A camera housing is open underneath and needs closing, but the fitter must still reach one screw inside. Measure from the housing's front end, its centre line and its lower face, in mm.

The housing is 124 long and 44 wide, with 6 mm corner radii. Four M3 threads, 9.5 deep, lie 37 and 113 from the front, 18.5 either side of the centre line. The screws are countersunk M3 x 16.

The housing rides on a carriage that travels level, at 47° to the centre line. Under the right front corner, seen from above and facing forward, a strip along that travel stays free: there the cover may reach only 1.5 below the housing's face. The strip's edge runs from the front end, 4.2 right of the centre line, to the right side, 16.6 from the front.

Inside runs a slide with a round stud, 10 in diameter, on the centre line. In mid-travel it is 36 from the front, and it moves 8 forward and 8 back. It reaches 6.85 below the housing's face and holds a set screw that is turned with a key from below. The stud must never rub or catch, and should not stand proud where a hand or cloth can hit it. There is no load beyond handling. It hangs in cleanroom air and is wiped with isopropanol. Quantity: 60 a year.

Thickness is the main choice, and the stud sets it. It reaches 6.85 mm down; a 9 mm plate leaves its end 2.15 mm inside the outer face, out of the way of hands and cloths. The same thickness leaves 7 mm of each 16 mm screw in the housing's thread.

I mill it from cast PA6 sheet, which stands the isopropanol, to the housing's own outline of 124 x 44 mm. The outer edge is rounded by 1 mm.

The slot for the stud is 11 mm wide and 27 mm long. That is the 10 mm stud plus 16 mm of travel, with 0.5 mm free all round, so the travel is never stopped here. The key goes in through the same slot, and the cover stays on.

Four 3.4 mm holes are countersunk to 5.6 mm. At the front, one corner is thinned to a 1.5 mm lip by a cove of 10 mm radius that runs slantwise across the plate.

The model, in FreeCAD:

```python
"""Housing cover, as fitted: z is up and x runs back. The housing's front end is at x = -73, its centre line at y = -15, its lower face at z = -46.5."""

import FreeCAD as App
import Part
from FreeCAD import Vector

LIFT = 76  # how far below z = 0 the cutter for the cove reaches
WIDTH = 130
LENGTH = 196
SWIVEL, AIM = (70, 131), 43
HOUSING_U, HOUSING_W, HOUSING_R, SEAM = (-73, 51), 44, 6, -46.5
WALL = 7
CAMERA_W = -15
SIDE = CAMERA_W + HOUSING_W / 2
LID_T, LID_LIP, COVE_X, COVE_R = 9, 1.5, 24, 10
LID_SCREWS = [(u, CAMERA_W + side * (HOUSING_W - WALL) / 2) for u in (-36, 40) for side in (-1, 1)]
FOCUS = 8
KEEL_U = -37
KEEL_D = 10
KEEL_PLAY = 1
HEAD = {2: 3.8, 3: 5.6, 4: 7.5}  # DIN 963 countersunk heads
CLEAR = {2: 2.4, 2.5: 2.9, 3: 3.4, 4: 4.5, 6: 6.6}
EPS = 1e-4


def groove(a, b, width, z, height):
    """A slot along x between the centres a and b, extruded upward from z."""
    r = width / 2
    (x0, y), (x1, _) = a, b
    edges = [
        Part.LineSegment(Vector(x0, y - r, z), Vector(x1, y - r, z)).toShape(),
        Part.Arc(Vector(x1, y - r, z), Vector(x1 + r, y, z), Vector(x1, y + r, z)).toShape(),
        Part.LineSegment(Vector(x1, y + r, z), Vector(x0, y + r, z)).toShape(),
        Part.Arc(Vector(x0, y + r, z), Vector(x0 - r, y, z), Vector(x0, y - r, z)).toShape(),
    ]
    return Part.Face(Part.Wire(edges)).extrude(Vector(0, 0, height))


def holes(solid, places, d, depth, sink):
    """Cuts holes upward from the places, countersunk at 90 degrees to the diameter sink."""
    for place in places:
        solid = solid.cut(Part.makeCylinder(d / 2, depth, place))
        solid = solid.cut(Part.makeCone(sink / 2, d / 2, (sink - d) / 2, place))
    return solid


TURNED = App.Placement(Vector(*SWIVEL, 0), App.Rotation(Vector(0, 0, 1), AIM))
KEEL_TRAVEL = [(KEEL_U + end * FOCUS, CAMERA_W) for end in (-1, 1)]

bottom = SEAM - LID_T
cover = Part.makeBox(HOUSING_U[1] - HOUSING_U[0], HOUSING_W, LID_T, Vector(HOUSING_U[0], SIDE - HOUSING_W, bottom))
cover = cover.makeFillet(HOUSING_R, [e for e in cover.Edges if abs(e.CenterOfMass.z - (bottom + LID_T / 2)) < EPS])
cover = cover.makeFillet(1, [e for e in cover.Edges if abs(e.CenterOfMass.z - bottom) < EPS])

cove_end, cove_top = COVE_X + COVE_R, SEAM - LID_LIP
cove = Part.makeBox(WIDTH + cove_end, LENGTH, cove_top + LIFT, Vector(-WIDTH, 0, -LIFT))
cove = cove.makeFillet(COVE_R, [
    e for e in cove.Edges
    if abs(e.CenterOfMass.x - cove_end) < EPS and abs(e.CenterOfMass.z - cove_top) < EPS
])
cover = cover.cut(cove.transformed(TURNED.inverse().toMatrix()))  # runs along the carriage's travel

cover = holes(cover, [Vector(x, y, bottom) for x, y in LID_SCREWS], CLEAR[3], LID_T, HEAD[3])
cover = cover.cut(groove(*KEEL_TRAVEL, KEEL_D + KEEL_PLAY, bottom, LID_T))

result = cover
Part.show(result)
```
